A probe card's 4.8 mm circuit board is pushed off its stiffener by the tester's spring pins, and this part clamps the board's middle from the other side. Measured from the board's centre, the stiffener has M2 threads, 7.5 mm deep, behind the board at (±23.2,±55.5), (±95,±55.5) and (±95,0). A 101.4 mm square frame with 3 mm corners, 5.5 mm high, sits in the centre and must be free to move 0.2 mm each way during alignment. Room ends at 7 mm above the board, where the wafer side begins, at |y| = 66 mm, beyond which an earth lead is fixed, and at a radius of 138 mm; the air is clean and dry, and 100 are needed a year.

Ten fixed threads round a square frame suggest one closed plate, so that the clamping spreads between the screws. It is 210 x 124.6 mm with 8 mm corners, which leaves metal outside every screw and stays clear of the earth lead.

The opening is 103.6 mm square, 1.1 mm clear of the frame all round, so the 0.2 mm of alignment never closes the gap.

I make it 5.5 mm thick, level with the frame. Counterbores 2.3 mm deep sink the 2 mm high heads of M2 socket screws. That leaves 3.2 mm of plate under each head, and a 12 mm screw reaches 4 mm into the stiffener, two diameters.

Stainless 430 needs no paint that could shed near a wafer. The blank is laser-cut oversize, milled to size and ground on both faces, then passivated. The edges on the wafer side are broken by 0.3 mm for handling.

The model, in CadQuery:

```python
"""Outer plate."""

import cadquery as cq


def mirrored(*points):
    """The points and their images in both centre lines."""
    return sorted({(i * x, j * y) for x, y in points for i in (1, -1) for j in (1, -1)})


FRAME = 101.4
FRAME_R = 3
FRAME_T = 5.5
BREAK = 0.3
GAP, OUTER_W = 1.1, 124.6
OUTER_L, OUTER_R = 210, 8
OUTER_Y = 55.5
OUTER_SCREWS = mirrored((23.2, OUTER_Y), (95, OUTER_Y), (95, 0))
OUTER_CLEAR, OUTER_SEAT_D, OUTER_SEAT_H = 2.2, 4.2, 2.3


window = (
    cq.Workplane("XY")
    .rect(FRAME + 2 * GAP, FRAME + 2 * GAP)
    .extrude(FRAME_T)
    .edges("|Z")
    .fillet(FRAME_R + GAP)
)

plate = (
    cq.Workplane("XY")
    .rect(OUTER_L, OUTER_W)
    .extrude(FRAME_T)
    .edges("|Z")
    .fillet(OUTER_R)
    .cut(window)
    .faces(">Z")
    .edges()
    .chamfer(BREAK)
)

result = (
    plate.faces(">Z")
    .workplane(origin=(0, 0, FRAME_T))
    .pushPoints(OUTER_SCREWS)
    .cboreHole(OUTER_CLEAR, OUTER_SEAT_D, OUTER_SEAT_H)
)
```
